Where a pump's suction tube leaves a small water tank, it crosses the top of a wall 1.4 mm thick, and the crossing must not leak when the tank is full or tipped. The tube is 2.5 mm outside. It lies in a notch 7 mm wide, open at the top, whose floor is 3.8 mm below the tube's axis. The wall's top edge is 2.2 mm above the axis, and a flat lid closes the notch. The lid is welded on by ultrasound: a bead under it, 0.3 mm high, melts and lets it down to about 0.1 mm above the wall. The tube does not move in use. 500,000 are needed each year.

The seal has to close on three sides of the notch, on the lid above and round the tube. One block of silicone does all of it by being slightly too large.

Its middle is 7.8 mm wide and 7.1 mm high, in a space of 7 by 6.1 mm under the welded lid. The wall thus squeezes it by 0.4 mm at the sides and below, and the lid by 0.6 mm above. That takes 1 mm off its height, or 14%, which silicone bears. The hole is 2.3 mm, which grips the 2.5 mm tube.

A flange 1 mm thick on each face overlaps the wall by 1.2 mm and keeps the block from being drawn through with the tube. The groove between the flanges is 1.6 mm wide, so it slips over the 1.4 mm wall. The flanges end level with the wall's top, so that the lid presses only on the middle. Silicone is soft enough for the second flange to be stripped out of a simple two-part mould.

The model, in OpenSCAD:

```openscad
/* Tube grommet. Straddles the tank's wall in its notch, where the wall squeezes it by 0.4 and the lid, once its weld bead has melted, by about 0.6. Origin on the tube. */

$fn = 96;

TANK_Z = 67;
WELD_BEAD = [0.6, 0.3];
TUBE_D = 2.5;
TUBE_Z = 64.8;
TUBE_NOTCH = [7, 6];

half = TUBE_NOTCH[0] / 2;
low = TANK_Z - TUBE_NOTCH[1] - TUBE_Z;
top = TANK_Z - TUBE_Z;
eps = 0.01;


module rect(x0, x1, y0, y1) {
    translate([x0, y0]) square([x1 - x0, y1 - y0]);
}


difference() {
    union() {
        translate([0, 0, -1.6])
            linear_extrude(1.6)
                rect(-half - 0.4, half + 0.4, low - 0.4, top + WELD_BEAD[1] + 0.4);
        for (z = [0, -2.6])
            translate([0, 0, z])
                linear_extrude(1)
                    rect(-half - 1.2, half + 1.2, low - 1.2, top);
    }
    translate([0, 0, -3]) cylinder(d = TUBE_D - 0.2, h = 4 + eps);
}
```
